- It holds a magnet on the lower end of a servo's output shaft, over an angle sensor. Heights are from the servo's underside.
- Shaft: steel, Ø3.0 mm, lower end at z 11.0. A flat lies 1.1 mm from the axis, from z 11 to 13.
- Magnet: Ø4 × 2 mm, poled across its diameter. Its lower face belongs at z 4.8, in view of the sensor. Steel close to it would disturb the field.
- Above: a bearing's underside at z 14.6, reached through a Ø5.2 mm hole that starts at z 13.0. Below that hole, keep within 3.0 mm of the axis.
- It turns with the shaft at about 100 rpm, through half a turn, and carries only the magnet's 0.19 g.
- The angle between magnet and shaft may be anything, but must never change.
- −10 to 45 °C, dry. 10,000 a year.

The part bridges 4.2 mm between a steel shaft and a magnet and must not disturb the field, so it is plastic. With almost no load, moulded PA6 is enough.

A sleeve 4.7 mm across grips the lowest 3 mm of the shaft. It ends at z 14.0, 0.6 mm short of the bearing, and clears the 5.2 mm hole by about 0.3 mm. Its bore is 3.05 mm, which leaves a thin film for glue. The glue fixes the angle; a key over the shaft's flat limits any slip to a few degrees.

Below, the sleeve widens to a 5.5 mm cup with a 4.05 mm pocket for the magnet. The cup ends at z 5.2, so the magnet stands 0.4 mm out and nothing lies between it and the sensor. A 2 mm hole joins pocket and bore. The mould parts at the cup's shoulder, and both outer surfaces taper away from it.

The part in OpenSCAD (millimetres):

```openscad
// Magnet carrier.

$fn = 96;
eps = 0.01;

DRAFT = 0.6;
LEAD_IN = 0.3;
SMALL_LEAD_IN = 0.1;
LOWER_BEARING = [3.0, 6.0, 2.0];  // MR63
SHAFT_Z = 11.0;
FLAT_L = 2.0;
FLAT_DEPTH = 0.4;
MAGNET_D = 4.0;
MAGNET_H = 2.0;
MAGNET_Z = 4.8;
GLUE_PLAY = 0.05;
CUP_D = 5.5;
CUP_Z = 5.2;
CUP_TOP = 7.8;
SLEEVE_D = 4.7;
SLEEVE_TOP = 14.0;
CARRIER_CORE_D = 2.0;

bore = LOWER_BEARING[0] + GLUE_PLAY;
pocket = MAGNET_D + GLUE_PLAY;

// The radius that the draft leaves of a diameter on the way from one height to another.
function drafted(diameter, start, end) = diameter / 2 - abs(end - start) * tan(DRAFT);

// The lead-in of a bore that opens at height z, upward (way 1) or downward (way -1).
module mouth(diameter, z, way, size = LEAD_IN) {
    translate([0, 0, z])
        mirror([0, 0, way > 0 ? 1 : 0])
            translate([0, 0, -eps])
                cylinder(h = size + eps, r1 = diameter / 2 + size + eps, r2 = diameter / 2);
}

// What the flat takes off the shaft's foot; with play, the key that lies on it.
module shaft_flat(play = 0) {
    d = LOWER_BEARING[0];
    translate([d / 2 - FLAT_DEPTH + play / 2, -d / 2, SHAFT_Z - eps])
        cube([d / 2, d, FLAT_L - 2 * play + eps]);
}

module socket() {
    difference() {
        translate([0, 0, SHAFT_Z])
            cylinder(h = SLEEVE_TOP - SHAFT_Z + eps, d = bore);
        shaft_flat(2 * GLUE_PLAY);
    }
}

// The cup and the sleeve, both narrowing away from the cup's top.
module body() {
    rotate_extrude()
        polygon([
            [0, CUP_Z],
            [drafted(CUP_D, CUP_TOP, CUP_Z), CUP_Z],
            [CUP_D / 2, CUP_TOP],
            [SLEEVE_D / 2, CUP_TOP],
            [drafted(SLEEVE_D, CUP_TOP, SLEEVE_TOP), SLEEVE_TOP],
            [0, SLEEVE_TOP]
        ]);
}

module core() {
    translate([0, 0, CUP_Z])
        cylinder(h = SHAFT_Z - CUP_Z, r1 = drafted(CARRIER_CORE_D, SHAFT_Z, CUP_Z), r2 = CARRIER_CORE_D / 2);
    translate([0, 0, SHAFT_Z - eps])
        cylinder(h = 2 * eps, d = CARRIER_CORE_D);
}

// It brings the magnet down to the sensor on the control board, away from the steel shaft
module carrier() {
    difference() {
        body();
        socket();
        core();
        translate([0, 0, MAGNET_Z])
            cylinder(h = MAGNET_H, d = pocket);
        mouth(bore, SLEEVE_TOP, 1);
        mouth(pocket, CUP_Z, -1, 2 * SMALL_LEAD_IN);
    }
}

carrier();
```
